Two of a quadcopter's four rotors turn anticlockwise seen from above, and this is their propeller: 10,000 a year. It is of the 10 inch class with 5 inch pitch, at most 270 mm over the tips. It sits on the flat 14 mm top of a motor, on a 5 mm shaft that stands 23 mm high, under a 1 mm washer and an M5 lock nut 6.2 mm high. The design load is 30 N of thrust, in short bursts at about 14,000 rpm. Blades get chipped in the field, so it is a spare part that must be cheap and run true.

A cheap, stiff, repeatable blade means an injection moulding in glass-filled nylon. Two blades span 260 mm. From 42 mm radius outward their slope follows the 5 inch pitch: 127 mm / (2π x 90 mm) gives 0.22 at 90 mm radius.

Each blade lifts 15 N, which I take at 95 mm radius. At 26 mm radius that bends it with 1.0 N·m. The section there, about 23.6 x 2.8 mm along the blade's slope, has 18 mm³ if taken as an ellipse, so it sees 57 MPa. The blade therefore thins from 4.7 mm at 10.5 mm radius to 1 mm at the tip. Spin adds to this, so an overspeed test comes first. A plain root would be loaded as highly: at the hub's 7 mm radius the lift bends the blade with 1.3 N·m, and about 10.3 x 4.9 mm has 24 mm³, which gives 55 MPa. A sharp corner there can double that stress and start a crack that throws the blade. So from about 10 mm radius inward the blade flares above and below, in three slopes, each steeper than the last, to 7.8 mm thick at the hub. The flare is 8 mm wide; 8 x 7.8 mm has 48 mm³ and sees 28 MPa, or 56 MPa if the blunt corner that is left against the hub still doubles it. Where the flare runs out, the surface turns by about 30° at most, and the mould is polished round there. The trailing edge is 0.5 mm.

The hub is 14 mm across and 13 mm high, which leaves the nut its full thread. The plastic enters at its centre, so both blades fill alike, and drilling the 5.1 mm bore removes the gate.

The part in CadQuery (millimetres):

```python
"""Anticlockwise propeller."""

import math
import cadquery as cq

HUB_D, HUB_HEIGHT = 14, 13
HUB_BORE = 5.1  # drilled after moulding, which takes the central gate away
BLADE = [(4, 9.5, 0, 6.5, 5), (9, 11, 0.16, 6.5, 4.8), (16, 14, 0.52, 6.7, 4.2), (26, 20, 0.63, 7.3, 3.3), (42, 25, 0.47, 7.3, 2.7), (65, 24, 0.31, 7, 2.2),
         (90, 19.5, 0.22, 6.7, 1.9), (110, 14.5, 0.18, 6.3, 1.5), (123, 9.5, 0.16, 6, 1.2), (130, 5, 0.16, 5.8, 1)]  # radius, chord in plan, slope, height, thickness
ROOT = [(5, 8, 0.12, 6.5, 12), (7.5, 8, 0.12, 6.5, 6.8), (8.3, 8, 0.12, 6.5, 5.6), (10.5, 8, 0.12, 6.5, 3.6)]  # the flare at the hub, likewise; it starts inside the hub and ends inside the blade
CAMBER, TRAILING_EDGE = 0.04, 0.5


def sin(angle):
    return math.sin(math.radians(angle))


def cos(angle):
    return math.cos(math.radians(angle))


def blade_line(radius, chord, slope, height, ahead):
    """The height of a section's cambered middle line; ahead runs from -1 at the trailing edge to 1 at the leading edge."""
    return height + slope * chord / 2 * ahead + CAMBER * chord * (0.5 - ahead ** 2) * min(slope / BLADE[-1][2], 1)


def blade_section(radius, chord, slope, height, thickness, hand):
    """An aerofoil: a round nose, thickest at 0.3 of the chord, running out to a fine trailing edge."""
    points = []
    for t in range(-180, 181, 15):
        half = (thickness - TRAILING_EDGE / 2) / 2 * sin(t) * (0.88 + 0.48 * cos(t)) + TRAILING_EDGE / 2 * sin(t / 2)
        points.append(cq.Vector(radius, hand * chord / 2 * cos(t), blade_line(radius, chord, slope, height, cos(t)) + half))
    return cq.Wire.assembleEdges([
        cq.Edge.makeSpline(points, parameters=[float(i) for i in range(len(points))]),
        cq.Edge.makeLine(points[-1], points[0]),
    ])


hand = 1

middle = HUB_HEIGHT / 2
blade = cq.Workplane(obj=cq.Solid.makeLoft([blade_section(*row, hand) for row in BLADE])).union(
    cq.Workplane(obj=cq.Solid.makeLoft([blade_section(*row, hand) for row in ROOT], True))
)
hub = (
    cq.Workplane("XZ")
    .polyline([(0, 0), (HUB_D / 2 - 0.2, 0), (HUB_D / 2, middle), (HUB_D / 2 - 0.2, HUB_HEIGHT), (0, HUB_HEIGHT)])
    .close()
    .revolve(360, (0, 0, 0), (0, 1, 0))
    .faces(">Z").edges().fillet(0.6)
)
prop = (
    hub
    .union(blade)
    .union(blade.rotate((0, 0, 0), (0, 0, 1), 180))
    .cut(cq.Workplane("XY").workplane(offset=-1).circle(HUB_BORE / 2).extrude(HUB_HEIGHT + 2))
)

result = prop
```
